In an outdoor connector's cable gland, this part grips the wire so that a tug never reaches the crimp. Positions run back from the end face of the housing, in mm.

- Wire: 3.66 across, PVC insulated, pulled with up to 80 N.
- A rubber seal round the wire, 7.2 across, reaches from 0 to 5.2 and must be enclosed and squeezed.
- The housing's end is a ring, 10.6 across inside and 13.4 outside. Two opposite notches, 2.2 wide and 0.9 deep, cut right through it.
- The nut turns round it on a 15 x 1.5 thread. It has a ledge at 1.5 with a 12 bore behind it, then a cone that narrows from 11.8 at 4.0 to 7.4 at 8.2.
- The wire must not twist as the nut turns, and the nut needs a firm seat to tighten on.
- Self-extinguishing, V-0. Two per cable make 400,000 a year.

The nut's travel has to become a squeeze on the wire, so I make six fingers that its cone bends inward. They are 1.1 mm thick and 9.2 mm across outside, and end at 7.6 mm. There the cone is only 8.0 mm across, which closes each finger by 0.6 mm. The teeth at their tips start from a 4.1 mm bore, so they slip over the wire and then sink 0.3 to 0.4 mm into its insulation.

Bending a 6.1 mm finger by 0.6 mm strains its curved section about 3%. Polyamide 6 bears this, and the roots are filleted by 0.4 mm.

A flange 13 mm across and 1.5 mm thick fills the space between housing and ledge; the nut seats hard on it. Two lugs, 2 mm wide, drop into the notches and stop the ring from turning.

The bore narrows one way and the 1 mm slots are open at the tips, so it moulds with a straight pull.

The model, in CadQuery:

```python
"""Claw ring. y = 0 is the end face of the housing's threaded spigot; the claws run back from it toward -Y."""

from math import radians, tan
import cadquery as cq

DRAFT = 0.5
PLAY = 0.1
SPIGOT_L = 11.5
NUT_GAP = 1
NUT_THREAD_L = 12
SEAL_D = 7.2
SEAL_L = 5.2
CLAW_RING_D, CLAW_RING_L = 13, NUT_THREAD_L + NUT_GAP - SPIGOT_L
CLAW_L, CLAW_T, CLAWS, CLAW_GAP, TOOTH_BORE, TOOTH_L = 7.6, 1, 6, 1, 4.1, 1.4
LUG_W, LUG_T, LUG_L = 2, 1, 0.8  # two lugs in notches of the spigot keep the claws from twisting the wire
CLAW_BORE = [(SEAL_D / 2, 0), (SEAL_D / 2 - PLAY, -SEAL_L), (TOOTH_BORE / 2, TOOTH_L - CLAW_L), (TOOTH_BORE / 2, -CLAW_L)]


def bar(width, z0, z1, y0, y1, taper=0.0):
    """A bar from y0 to y1 that narrows by the taper on its way."""
    less = 2 * abs(y1 - y0) * tan(radians(taper))
    return (
        cq.Workplane("XZ", origin=(0, y0, (z0 + z1) / 2))
        .rect(width, z1 - z0)
        .workplane(offset=y0 - y1)
        .rect(width - less, z1 - z0 - less)
        .loft(ruled=True)
    )


r, rim = SEAL_D / 2 + CLAW_T, CLAW_RING_D / 2
slot = bar(CLAW_GAP, TOOTH_BORE / 4, CLAW_RING_D, -CLAW_RING_L, -CLAW_L, -DRAFT)
lug = bar(LUG_W, rim - PLAY - LUG_T, rim - PLAY, 0, LUG_L, DRAFT)

ring = (
    cq.Workplane("XY")
    .polyline([*CLAW_BORE, (r, -CLAW_L), (r + PLAY, -CLAW_RING_L), (rim - PLAY / 2, -CLAW_RING_L), (rim, 0)])
    .close()
    .revolve(360, (0, 0, 0), (0, 1, 0))
    .edges("%CIRCLE")
    .filter(lambda e: abs(e.radius() - (r + PLAY)) < 1e-3)
    .fillet(0.4)
)
for k in range(CLAWS):
    ring = ring.cut(slot.rotate((0, 0, 0), (0, 1, 0), k * 360 / CLAWS))
for angle in (0, 180):
    ring = ring.union(lug.rotate((0, 0, 0), (0, 1, 0), angle))

result = ring
```
